- Closes a small battery case for good, and keeps the cell and socket from moving.
- Datum: centre of the case's front edge, on the rim of the tray below; y rearward, z up.
- Tray: PP, 0.8 mm wall. Outline 12 mm wide at the front, widening to 27.2 mm at y 7.5, and 57.9 mm long. Its front wall has a notch 4.4 mm wide, open at the rim, for the plug's blades. Its rear wall leans forward below the rim, 0.53 mm for each mm of depth.
- Cell: 25 x 40 mm, from y 10 to 50, top 0.2 mm below the rim.
- Socket: 7 mm wide, y 0.9 to 4.9, top 4.4 mm below the rim. A plug pushes on it with 10 N at every battery change. It sits 2.5 mm deep in a seat in the tray, which takes that push.
- Above: ribs of the aircraft 1 mm over the rim, under which the case slides.
- A label wraps the finished case.
- 100,000 a year, flown, so light.

Since the case is never opened, the lid can be welded by ultrasound. That wants the same plastic as the tray, so it is PP. It is a flat plate 0.8 mm thick, which leaves 0.2 mm under the ribs, with a 0.3 mm chamfer round its top edge to help it slide in. The label takes some of that gap: a film 0.05 mm thick leaves 0.15 mm.

A plain plate, flat on the flat rim, would not weld reliably, as nothing would start the melt. So a sharp ridge, 0.4 mm wide and 0.35 mm high, runs under the plate along the middle of the tray's rim, all round except at the notch. Melted out over the 0.8 mm rim, it lifts the lid by at most 0.4 x 0.35 / 2 / 0.8 = 0.09 mm, which still leaves 0.06 mm under the ribs.

Features on the underside place the lid roughly, and hold the cell and socket. A tongue 4.2 mm wide drops into the notch in the tray's front wall and sets the front of the lid sideways. One at the rear, 20 mm wide, has 2.8 mm free at each side and 0.6 mm behind it, so the lid can still swing and slide off the rim. The welding nest must therefore rise 0.6 mm past the rim and hold the lid by its edge, which has the same outline as the tray's. Until the ridge melts, the lid stands 0.35 mm off the rim, and the nest holds the lowest 0.25 mm of its edge. Two tongues, 2 mm deep, stand 0.3 mm off the ends of the cell and stop it sliding. A post reaches down to 0.05 mm above the socket, or at most 0.14 mm once the melt has lifted the lid, so the socket cannot ride up when the plug pushes in.

Two windows, 19 x 16.5 mm each, take out 2 x 19 x 16.5 x 0.8 = 500 mm³, or 0.45 g. The label covers them, and the bar between them keeps the plate flat.

The model, in build123d:

```python
"""Battery lid, drawn where it sits in the aircraft: the brief's datum is at (0, -3, 19.9), with y and z the same way."""

from functools import cache
from math import acos, atan2, cos, dist, hypot, radians, sin, tan
from build123d import *

PACK_WALL = 0.8
RIB = 0.8
DRAFT = tan(radians(0.6))
TAIL_LEAN_DOWN = 0.53
PACK = [(6, -3), (13.6, 4.5), (13.6, 54.9)]
PACK_SEAM = 19.9
CELL, CELL_AT = (25, 40, 8), (0, 27, 11.7)
PLUG = (7, 4, 4)
PLUG_Z = 11.5
RIDGE_W, RIDGE_H, RIDGE_TIP = 0.4, 0.35, 0.02  # the weld ridge; its edge is as sharp as a mould gives


def belt(wheels, z=0, on=Plane.XY):
    """A face like a belt laid anticlockwise round wheels (x, y, r); r is 0 at a sharp corner and negative in a hollow one."""
    spans, edges = [], []
    for (x0, y0, r0), (x1, y1, r1) in zip(wheels, wheels[1:] + wheels[:1]):
        a = atan2(y1 - y0, x1 - x0) - acos((r0 - r1) / hypot(x1 - x0, y1 - y0))
        spans.append((Vector(x0 + r0 * cos(a), y0 + r0 * sin(a), z), Vector(x1 + r1 * cos(a), y1 + r1 * sin(a), z)))
    for (a, b), (c, _) in zip(spans, spans[1:] + spans[:1]):
        edges.append(Edge.make_line(a, b))
        if (c - b).length > 1e-6:
            edges.append(Edge.make_tangent_arc(b, b - a, c))
    return on * Face(Wire(edges))


def crossing(a, b, c, first, second):
    """Where the edges ab and bc meet once they are moved to their left by first and second."""
    (px, py), (qx, qy) = [((s[1] - e[1]) / dist(s, e), (e[0] - s[0]) / dist(s, e)) for s, e in ((a, b), (b, c))]
    turn = px * qy - py * qx
    return b[0] + (first * qy - second * py) / turn, b[1] + (second * px - first * qx) / turn


def inset(points, by):
    by = by if isinstance(by, list) else [by] * len(points)
    return [crossing(points[k - 1], p, points[(k + 1) % len(points)], by[k - 1], by[k]) for k, p in enumerate(points)]


def plan(points, z=0, by=0, r=0, on=Plane.XY):
    """A face inside the anticlockwise points, drawn in by so much (or a list, edge by edge), with corners of radius r."""
    points, wheels = inset(points, by), []
    for k, b in enumerate(points):
        a, c = points[k - 1], points[(k + 1) % len(points)]
        bend = (r[k] if isinstance(r, list) else r) * (1 if (b[0] - a[0]) * (c[1] - b[1]) > (b[1] - a[1]) * (c[0] - b[0]) else -1)
        wheels.append((*crossing(a, b, c, bend, bend), bend))
    return belt(wheels, z, on)


def whole(half):
    return half + [(-x, y) for x, y in reversed(half)]


def leans(half):
    """The leans of whole(half), from those of the front, the edges of one side, and the back."""
    return half[1:] + half[-2::-1]


def drawn_in(slopes, height, wall):
    return [s * height + wall * hypot(1, s) for s in slopes]


def oblong(x0, x1, y0, y1):
    (x0, x1), (y0, y1) = sorted((x0, x1)), sorted((y0, y1))
    return [(x0, y0), (x1, y0), (x1, y1), (x0, y1)]


def slab(points, z0, z1, mode=Mode.ADD, r=0, on=Plane.XY):
    extrude(plan(points, z0, 0, r, on), amount=z1 - z0, dir=on.z_dir, mode=mode)


def boss(places, d, root, tip, mode=Mode.ADD, draft=DRAFT, on=Plane.XY):
    """Round bosses or cored holes of diameter d at the tip, which widen to the root."""
    way, high = on.z_dir * (1 if tip > root else -1), abs(tip - root)
    seats = [Plane(on.from_local_coords((x, y, root)), x_dir=on.x_dir, z_dir=way) for x, y in places]
    add([Solid.make_cone(d / 2 + draft * high, d / 2, high, s) if draft else Solid.make_cylinder(d / 2, high, s) for s in seats], mode=mode)


def pack_section(z, wall):
    slopes = leans([DRAFT, DRAFT, DRAFT, TAIL_LEAN_DOWN])
    return plan(whole(PACK), z, drawn_in(slopes, max(PACK_SEAM - z, 0), wall), 1.4 - wall)


@cache
def make_battery_lid():
    # The pack's wrap-round label covers the windows of lid and tray; it is left off
    with BuildPart() as lid:
        extrude(pack_section(PACK_SEAM, 0), amount=PACK_WALL, dir=(0, 0, 1))
        chamfer(lid.faces().sort_by(Axis.Z)[-1].edges(), 0.3)
        with BuildPart():  # the weld ridge, drawn unmelted, so it stands in the tray's rim; the front tongue takes its place at the notch
            for way, mode in ((-1, Mode.ADD), (1, Mode.SUBTRACT)):
                rows = [(PACK_SEAM - RIDGE_H, PACK_WALL / 2 + way * RIDGE_TIP / 2), (PACK_SEAM, PACK_WALL / 2 + way * RIDGE_W / 2)]
                loft([plan(whole(PACK), z, by, 1.4 - by) for z, by in rows], ruled=True, mode=mode)
        slab(oblong(-10, 10, 52.1, 52.1 + RIB), PACK_SEAM - 1, PACK_SEAM)  # tongues that find the tray
        for way in (1, -1):  # and the cell
            y = CELL_AT[1] + way * (CELL[1] / 2 + 0.3)
            slab(oblong(-6, 6, y, y + way * RIB), PACK_SEAM - 2, PACK_SEAM)
        slab(oblong(-2.1, 2.1, PACK[0][1] + 0.05, PACK[0][1] + 0.05 + RIB), PACK_SEAM - 2.9, PACK_SEAM)
        boss([(0, PACK[0][1] + PACK_WALL + PLUG[1] / 2)], 2, PACK_SEAM, PLUG_Z + PLUG[2] + 0.05)
        for y in (9, 29):
            slab(oblong(-9.5, 9.5, y, y + 16.5), PACK_SEAM, PACK_SEAM + PACK_WALL, Mode.SUBTRACT, 2)
    return lid.part


result = make_battery_lid()
```
